Grit thrown up by a motorcycle's wheel must be kept off a damper rod. This cover stands on the lower spring seat, which is the zero for heights, and moves with it.

It stands in a steel cup of 44.5 mm bore, 1 mm wall and 36 mm height. The cup has two opposite windows, 8 mm wide, from 4.5 to 8.5 mm. The spring round the cup is 48 mm inside, and nothing may rub on it. With the wheel hanging, the damper's striker cap, 39.3 mm across, reaches down to 62 mm; above it the tube is 37 mm. The tube comes down by up to 35 mm, and a wider sleeve on it then stands at 130 mm.

There is no load except vibration, with water, salt and warmth from the damper. Make 60,000 a year, to be fitted by hand without tools.

Polypropylene stands the salt and bends without cracking, and injection moulding gives the cover and its catches in one shot.

It is 98 mm long. It overlaps the damper by 36 mm when the wheel hangs and stays 32 mm below the wider sleeve in the worst bump. The wall is about 1.2 mm, with 0.6 degrees of draft. The outside is 44.3 mm at its widest, 0.1 mm a side inside the cup, and the bore narrows to 40 mm at the top, which still passes the striker cap.

Near the foot, two tongues stand between slits 16 mm long. Each has a barb, 6 mm wide and 0.75 mm high, that snaps into a window with 0.5 mm of play in height. The barbs end inside the cup's outer surface, so they never touch the spring. The top 11 mm is stepped in by 0.25 mm.

The part in CadQuery (millimetres):

```python
"""Dust sleeve."""

import math
import cadquery as cq

DUST_D, DUST_L, DUST_WALL, DUST_COLLAR, DUST_STEP, DUST_DRAFT = 44.3, 98, 1.2, 11, 0.25, 0.6
BARB_AT = 8
BARB_W = 6
BARB_L = 3
BARB_H = 0.75
SLIT_W, SLIT_L = 2, 16  # each barb is on a tongue between two slits


def dust_sleeve_blank():
    """Without its slits."""
    slope = math.tan(math.radians(DUST_DRAFT))
    outer = lambda z: DUST_D / 2 - (z - BARB_AT) * slope
    seam = DUST_L - DUST_COLLAR
    barbs = (
        cq.Workplane("XZ")
        .polyline([
            (DUST_D / 2 - DUST_WALL / 2, BARB_AT - BARB_L),
            (DUST_D / 2, BARB_AT - BARB_L),
            (DUST_D / 2 + BARB_H, BARB_AT),
            (DUST_D / 2 - DUST_WALL / 2, BARB_AT),
        ])
        .close()
        .revolve(360, (0, 0, 0), (0, 1, 0))
        .intersect(cq.Workplane("XY").box(2 * DUST_D, BARB_W, DUST_L))  # leaves two barbs
    )
    wall = (
        cq.Workplane("XZ")
        .polyline([
            (outer(0) - DUST_WALL, 0),
            (outer(2 * BARB_AT), 0),
            (DUST_D / 2, BARB_AT),
            (outer(seam), seam),
            (outer(seam) - DUST_STEP, seam + DUST_STEP / 2),
            (outer(DUST_L) - DUST_STEP, DUST_L),
            (outer(DUST_L) - DUST_WALL, DUST_L),
        ])
        .close()
        .revolve(360, (0, 0, 0), (0, 1, 0))
        .faces(">Z")
        .edges(cq.selectors.RadiusNthSelector(-1))
        .fillet(DUST_WALL / 2)
    )
    return wall.union(barbs)


slit_y = BARB_W / 2 + SLIT_W
slits = (
    cq.Sketch()
    .push([(-slit_y, SLIT_L / 2), (slit_y, SLIT_L / 2)])
    .trapezoid(1.5 * SLIT_W, SLIT_L, 89)
)

result = dust_sleeve_blank().cut(
    cq.Workplane("YZ").placeSketch(slits).extrude(DUST_D, both=True)
)
```
